Needed: the lever's pivot in a hand shear for pipe, 60,000 a year. Everything is symmetrical about z = 0, positive to the front.

A 4 mm thick pawl with a 6.1 mm eye sits in the middle. Beside it are the lever's two cheeks, from 2.35 to 8 mm, then the body's ears, from 8.25 to 12.5 mm. Cheeks and ears have 6 mm bores. The ears' edges come within 6.5 mm of the axis. The pivot goes in from the front as the last piece through this stack.

Lever and pawl turn on it at every squeeze, 130,000 times in the tool's life. The worst load is 2.8 kN from the pawl alone, in the middle. It must never squeeze the ears onto the lever, must not work loose, and must come out with ordinary hand tools. Greased, but open to dust and rain.

The pawl's load decides the strength. Each ear takes 1.4 kN at about 10.4 mm, while the pawl's half-load acts near 1 mm: 1,400 x 9.4 = 13,200 N mm. On a 5.9 mm journal that is 13,200 / 20.2 = 650 MPa. I use 42CrMo4 hardened to class 12.9, which yields at about 1,100 MPa, and grind the journal.

To hold the stack without pinching it, I make a shoulder screw. The journal runs through both ears and ends 0.2 mm beyond the rear one. A washer and an M4 lock nut tighten on that shoulder, so the ears stay free and the nut resists shaking loose.

The 9 mm head stays within the ear's outline and is only 1.6 mm high. A cross recess, 2.2 mm deep, takes a common screwdriver. The blank is cold headed with its recess and the thread is rolled. A small chamfer at the shoulder leads the journal through the bores.

The part in CadQuery (millimetres):

```python
"""Pivot screw."""

import cadquery as cq

CHEEK_Z = 12.5
PIVOT_D = 6
PIN_PLAY = 0.1
PIVOT_R = (PIVOT_D - PIN_PLAY) / 2
CROSS = (4, 1.1, 2.2)
NUT_SEAT = -CHEEK_Z - 0.2  # the nut tightens on the pivot screw's shoulder and leaves the ears free
PIVOT_SCREW = [(1.6, -20), (2, -19.6), (2, NUT_SEAT), (PIVOT_R - 0.15, NUT_SEAT), (PIVOT_R, NUT_SEAT + 0.4), (PIVOT_R, CHEEK_Z), (4.5, CHEEK_Z), (4.5, 13.7), (4, 14.1)]


def turned(profile):
    return (
        cq.Workplane("XZ")
        .polyline([(0, profile[0][1]), *profile, (0, profile[-1][1])])
        .close()
        .revolve(360, (0, 0, 0), (0, 1, 0))
    )


def cross(long, wide):
    """The outline of a screwdriver's recess."""
    return cq.Sketch().rect(long, wide).rect(wide, long).clean()


profile = PIVOT_SCREW
long, wide, depth = CROSS

recess = (
    cq.Workplane("XY", origin=(0, 0, profile[-1][1]))
    .placeSketch(cross(long, wide))
    .extrude(-depth)
)

result = turned(profile).cut(recess)
```
